We need a connection piece on top of a cylinder barrel, to bring oil from a rigid pipe into the rod side.

The barrel is 100 mm outside. A 9 mm hole goes through its wall at the very top; take that hole's centre as zero along the barrel. The pipe comes in parallel to the barrel, 66 mm above the barrel's axis. Its coupling has a G 3/8 stud, 12 mm long, 22 mm across flats, and meets the block's end face 20 mm before the hole.

Pressure reaches 32 MPa and reverses with every bite. The block must be joined to the barrel for good, without a seal to renew. Stones fall on it now and then. One goes on each grab, 400 a year in all.

No seal to renew means a weld, so the block is S355. It is milled, because a seat, a thread and two meeting holes are all it has.

It is 32 mm long and 28 mm wide. Its underside is hollowed to the barrel's 50 mm radius, so it sits without a gap and can be welded all round. The top is 79 mm above the barrel's axis. That leaves 4.7 mm of steel over the G 3/8 thread, its thinnest wall. For a bore of 8.33 mm radius that is a thick wall, and the stress is highest at the bore: 32 MPa × (13² + 8.33²) / (13² − 8.33²) is about 77 MPa, less than a quarter of the yield strength of S355.

The threaded hole runs in from the end face, with 14 mm of full thread for the 12 mm stud, and goes on as a core hole until it meets a 9 mm drilling from below. That drilling matches the hole in the barrel. The upper long edges have a 4 mm radius, so a stone finds no sharp corner there. The top's two end edges are drawn sharp, and must be broken by 0.5 mm before painting.

The model, in build123d:

```python
"""Port block. x runs along the barrel, with the hole in the barrel's wall at x = PORT_X, not at zero; z is the height above the barrel's axis."""

import math
from build123d import *

BARREL_D = 100
BASE_FLAT = 36
VALVE_H = 43
LINE_D, LINE_WALL, LINE_Z = 12, 1.5, 66
PORT_X, PORT_BLOCK_L, PORT_BLOCK_W = 272, 32, 28
G38 = (16.66, 1.337)
STUD_L, PORT_DEPTH = 12, 18  # threaded stud of a fitting, and the least depth of its hole, which goes 3 deeper here to meet the drilling


def turned(profile, axis=Axis.Z):
    """The solid of revolution of (radius, length) points."""
    with BuildPart() as part:
        with BuildSketch(Plane.XZ):
            Polygon(*[(r, z) if axis == Axis.Z else (z, r) for r, z in profile], align=None)
        revolve(axis=axis)
    return part.part


def drilling(at, way, d, depth, point=118):
    """The room that a drill leaves: full diameter to depth, then its point."""
    tip = d / 2 / math.tan(math.radians(point / 2))
    return Plane(at, z_dir=way).location * turned([(0, -2), (d / 2, -2), (d / 2, depth), (0, depth + tip)])


def tapping(at, way, d, pitch, thread, depth):
    """A blind tapped hole: the thread at its major diameter, and the core hole beyond."""
    core = d - pitch
    return Plane(at, z_dir=way).location * turned([(0, -2), (d / 2, -2), (d / 2, thread), (core / 2, thread), (core / 2, depth), (0, depth + 0.3 * core)])


LINE_BORE = LINE_D - 2 * LINE_WALL
PORT_BLOCK_X = (PORT_X - PORT_BLOCK_L / 2 - 4, PORT_X + PORT_BLOCK_L / 2 - 4)

with BuildPart() as block:
    with BuildSketch(Plane.YZ.offset(PORT_BLOCK_X[0])) as outline:
        with Locations((0, BASE_FLAT)):
            Rectangle(PORT_BLOCK_W, VALVE_H, align=(Align.CENTER, Align.MIN))
        fillet(outline.vertices().group_by(Axis.Y)[-1], 4)
        Circle(BARREL_D / 2, mode=Mode.SUBTRACT)
    extrude(amount=PORT_BLOCK_L)
    add(tapping((PORT_BLOCK_X[0], 0, LINE_Z), (1, 0, 0), *G38, STUD_L + 2, PORT_DEPTH + 3), mode=Mode.SUBTRACT)
    add(drilling((PORT_X, 0, BARREL_D / 2), (0, 0, 1), LINE_BORE, LINE_Z - BARREL_D / 2), mode=Mode.SUBTRACT)

result = block.part
```
